A delivery robot's tower has two hollow columns. Each is a formed ABS shell closed by a flat liner, and eight of these parts join the two, with no fastener showing on the shell.

Datum: the liner's face toward the shell.

- The part's axis is square to the liner and lies 95 mm from the column's centreline.
- The shell is 3 mm thick. Its inner face is a cylinder of 557 mm radius about an upright axis behind the centreline, and lies 20.34 mm from the datum along the part's axis.
- The liner is 2.5 mm thick, with a 4.6 mm hole on the axis. At six of the eight places a 2.28 mm metal flange lies behind it.
- The shell must come off again for service.
- Load: 50 N of pull when someone tugs at the column.
- 1,920 a year.

Screws can't show on the shell, so the part is fixed to the shell's inside and screwed from the liner. ABS bonds to ABS with solvent cement, and 14 mm rod only has to be sawn and drilled.

At 95 mm from the centreline the shell slopes by asin(95 / 557) = 9.8°. One end is mitred to that angle, so the whole ring of the end face meets the shell. The length on the axis is 20.28 mm, which leaves 0.06 mm for the cement.

The bonded ring is about 145 mm², so 50 N puts 0.34 MPa on it.

A 3.3 mm hole runs right through as the pilot for a 4.2 mm tapping screw. A 13 mm screw through the liner alone bites 10.5 mm, and a 16 mm screw through liner and flange bites 11.2 mm. The same part turned half round serves the other side of the column.

The part in FreeCAD (millimetres):

```python
"""Column boss."""

import math
import FreeCAD as App
import Part
from FreeCAD import Vector

PILOT = {2.2: 1.7, 2.9: 2.3, 4.2: 3.3}
COVER_WALL = 3
END_R = 560
BAY_Y, LINER = 203, 2.5
COLUMN_Y = 237
BOSS_X = 95
BOSS_D = 14


def end_y(x, crown, inset=0):
    """How far out an end arc with that crown lies at x."""
    return crown - END_R + math.sqrt((END_R - inset) ** 2 - x * x)


BOSS_SLOPE = math.degrees(math.asin(BOSS_X / (END_R - COVER_WALL)))
COLUMN_BOSS_L = end_y(BOSS_X, COLUMN_Y, COVER_WALL) - BAY_Y - LINER - 0.06


def sleeve(d, bore, length):
    return Part.makeCylinder(d / 2, length).cut(Part.makeCylinder(bore / 2, length))


# everything above the sloping end
above = Part.makeBox(40, 40, 20, Vector(-20, -20, 0))
above.Placement = App.Placement(Vector(0, 0, COLUMN_BOSS_L), App.Rotation(Vector(0, 1, 0), BOSS_SLOPE)) * above.Placement

result = sleeve(BOSS_D, PILOT[4.2], 30).cut(above)
Part.show(result)
```
